Inside a small servo, this shaft ties the output gear to the position sensor below it and is the output's lower bearing. Heights start at the thrust face on the plastic deck, a recess 2.8 mm across. The deck's 1.38 mm bore runs from there down to -1.1 mm, and the sensor's D-hole from -1.15 to -4.7 mm, with a 0.3 mm chamfer at its upper mouth. A loose gear of 1.35 mm bore turns on the shaft between 0.5 and 4.6 mm and needs a face to stand on. The output gear starts at 4.9 mm with a D-hole 3.0 mm deep. Both D-holes are 1.31 mm across with a flat 0.40 mm from the axis, on the same side. Expect 25 N sideways at the deck, and 30 N downward when an arm is fitted; 100,000 a year.

At the output gear's face the side load bends the shaft by 25 x 5.45 mm from the middle of the deck's bore. On the flatted section of 0.164 mm³ that is 830 MPa, so it is stainless 420 hardened to 50 HRC.

The diameter is 1.33 mm, for 0.02 mm of play in the loose gear and 0.05 mm in the deck. A collar of 2.5 x 0.5 mm does two jobs: the loose gear stands on it, and it takes the 30 N to the deck. Heading forms it from wire without turning the rest of the bar away.

The shaft is 12.4 mm long. Its flats lie 0.41 mm from the axis, so each D-hole grips 0.02 mm tight and the sensor has no lost motion. They are ground last, in one holding, to keep them in line. The upper flat is 2.9 mm long, and its end is the shoulder that the output gear is pressed down to.

The part in OpenSCAD (millimetres):

```openscad
/*
Sensor shaft, standing on its lower end at z = 0; the deck's thrust face comes at z = 4.6.

deck_top, recess_z, gear_b_z, washer_z, output_z and shaft_z count from 0.2 mm below the thrust face.
*/

$fn = 96;
eps = 0.01;

deck_top = 0.5;
recess_depth = 0.3;
running_play = 0.02;  // of the loose gear's reamed bore on the ground shaft
shaft_bore = 1.35;  // in gear B, the loose gear
shaft_d = shaft_bore - running_play;
shaft_collar = [2.5, 0.5];  // diameter and thickness; it takes a push on the output gear to the deck
gear_b = [2, 2.3, 1, 1.8, shaft_bore];
recess_z = deck_top - recess_depth;
gear_b_z = recess_z + shaft_collar[1];
washer_z = gear_b_z + gear_b[1] + gear_b[3];
washer_thick = 0.2;
gear_b_float = 0.1;  // between the shaft's collar and the output gear
output_z = washer_z + washer_thick + gear_b_float;
shaft_length = 12.4;
shaft_chamfer = 0.3;
shaft_seat = 2.9;  // the upper flat; the output gear is pressed down to its end
shaft_flat = 0.41;  // both flats, from the axis, on the same side
shaft_flat_length = 3.4;  // the lower flat
shaft_z = output_z + shaft_seat - shaft_length;
shaft_collar_z = recess_z - shaft_z;

module chamfered_rod(d, length, chamfer) {
    r = d / 2;
    rotate_extrude()
        polygon([
            [0, 0],
            [r - chamfer, 0],
            [r, chamfer],
            [r, length - chamfer],
            [r - chamfer, length],
            [0, length]
        ]);
}

module shaft() {
    difference() {
        union() {
            chamfered_rod(shaft_d, shaft_length, shaft_chamfer);
            translate([0, 0, shaft_collar_z])
                cylinder(d = shaft_collar[0], h = shaft_collar[1]);
        }
        for (flat = [[-eps, shaft_flat_length], [shaft_length - shaft_seat, shaft_length + eps]])
            translate([shaft_flat, -shaft_d, flat[0]])
                cube([shaft_d, 2 * shaft_d, flat[1] - flat[0]]);
    }
}

shaft();
```
